Receivers round an arena identify each robot by an infrared beacon on a post. This part is the beacon's lower housing. Heights are measured down from the underside of its lid; radii from the post's axis.

- Lid: flat, 69.5 in diameter.
- Circuit board: 57.5 in diameter, 1 thick, against the lid.
- Eleven side-looking emitters hang under the board, equally spaced, at radius 27, one facing straight ahead. Each needs a clear view of at least 16.4° to both sides.
- A connector 2.9 high also hangs under the board.
- Three M2 screws come down through lid and board at radius 16, one of them straight behind.
- The post, 5 in diameter, passes through the middle.
- Nothing may reach beyond radius 36, or it would hit walls before the bumper.
- Loads: 5 N inward on the rim, 10 N upward from below.
- Vans at 60 °C; 30 a year.

The housing is a shallow dish of the lid's diameter, 69.5, so it stays inside radius 36 by 1.25.

Its height adds up from the contents: 1 for the board, 3.4 of room for the 2.9 connector, and a 2.4 floor, 6.8 in all.

Each emitter looks through an open window 4.8 wide. The window's outer edge lies 7.7 from the emitter, so the view is atan(2.4 / 7.7) = 17° to each side, just above the 16.4° asked. Thicker frames, 9.6 wide, edge the windows and end 0.5 short of the board. The panels between them are 1.6 thick.

Three bosses carry the board and hold heat-set M2 inserts. An upward push goes through bosses and rim into the lid, not into the threads. The 5.3 hole slides over the post.

In PETG it prints on its floor. The windows are open at the top and closed by the lid, so nothing needs bridging.

The part in build123d (millimetres):

```python
"""Disc tray.

The origin lies on the post's axis at the underside of the floor, 6.8 below the underside of the lid; z is up and the front is toward -y.
"""

import math
from build123d import *

UP = (Align.CENTER, Align.CENTER, Align.MIN)
LEAD_IN = 0.4
M2_CLEAR = 2.4
M2_INSERT = 3
INSERT_L = 3
INSERT_BOSS_D = 7
INSERT_LEAD_IN = 0.3
INSERT_HOLE = 4.2
SOCKET_D = 5.3
DISC_D = 69.5
TRAY_H = 6.8
WINDOWS, WINDOW_W, SILL_H, FRAME_W, FRAME_DEPTH, PANEL_DEPTH = 11, 4.8, 2.4, 9.6, 5.5, 0.8
TRAY_WALL = 2.4
LID_SCREW_COUNT, LID_SCREW_R = 3, 16
BEACON_T = 1


def from_above(places, z, y0=0):
    return [Location((x, y0 + y, z)) for x, y in places]


def polar(radius, count, start):
    turns = [math.radians(start + 360 * k / count) for k in range(count)]
    return [(radius * math.cos(a), radius * math.sin(a)) for a in turns]


LID_SCREWS = polar(LID_SCREW_R, LID_SCREW_COUNT, 90)


def insert_seat(outer, length, relief, depth):
    """The room for a heat-set insert, down from its mouth: lead-in, bore, shoulder and relief."""
    with BuildPart() as seat:
        with BuildSketch(Plane.XZ):
            Polygon((0, 0), (0, -depth), (relief / 2, -depth), (relief / 2, -length), (outer / 2, -length),
                    (outer / 2, -INSERT_LEAD_IN), (outer / 2 + INSERT_LEAD_IN, 0), align=None)
        revolve(axis=Axis.Z)
    return seat.part


def m2_seat():
    return insert_seat(M2_INSERT, INSERT_L, M2_CLEAR, INSERT_HOLE)


radius = DISC_D / 2
with BuildPart() as tray:
    Cylinder(radius, TRAY_H, align=UP)
    chamfer(tray.edges().group_by(Axis.Z)[0], LEAD_IN)
    with BuildSketch(Plane.XY.offset(SILL_H)):  # the room for the board
        Circle(radius - TRAY_WALL)
        with PolarLocations(radius, WINDOWS, -90):
            Rectangle(2 * FRAME_DEPTH, FRAME_W, mode=Mode.SUBTRACT)
    extrude(amount=TRAY_H, mode=Mode.SUBTRACT)
    with BuildSketch(Plane.XY.offset(SILL_H)):  # the panels lie back between the window frames
        Circle(radius + PANEL_DEPTH)
        Circle(radius - PANEL_DEPTH, mode=Mode.SUBTRACT)
        with PolarLocations(radius, WINDOWS, -90):
            Rectangle(2 * FRAME_DEPTH, FRAME_W, mode=Mode.SUBTRACT)
    extrude(amount=TRAY_H, mode=Mode.SUBTRACT)
    with BuildSketch(Plane.XY.offset(SILL_H)):
        with PolarLocations(radius, WINDOWS, -90):
            Rectangle(2 * FRAME_DEPTH + 1, WINDOW_W)
    extrude(amount=TRAY_H, mode=Mode.SUBTRACT)
    with Locations(*LID_SCREWS):  # bosses under the board
        Cylinder(INSERT_BOSS_D / 2, TRAY_H - BEACON_T, align=UP)
    with Locations(*from_above(LID_SCREWS, TRAY_H - BEACON_T)):
        add(m2_seat(), mode=Mode.SUBTRACT)
    Hole(SOCKET_D / 2)
    chamfer(tray.edges(Select.LAST).filter_by(GeomType.CIRCLE), LEAD_IN)

result = tray.part
```
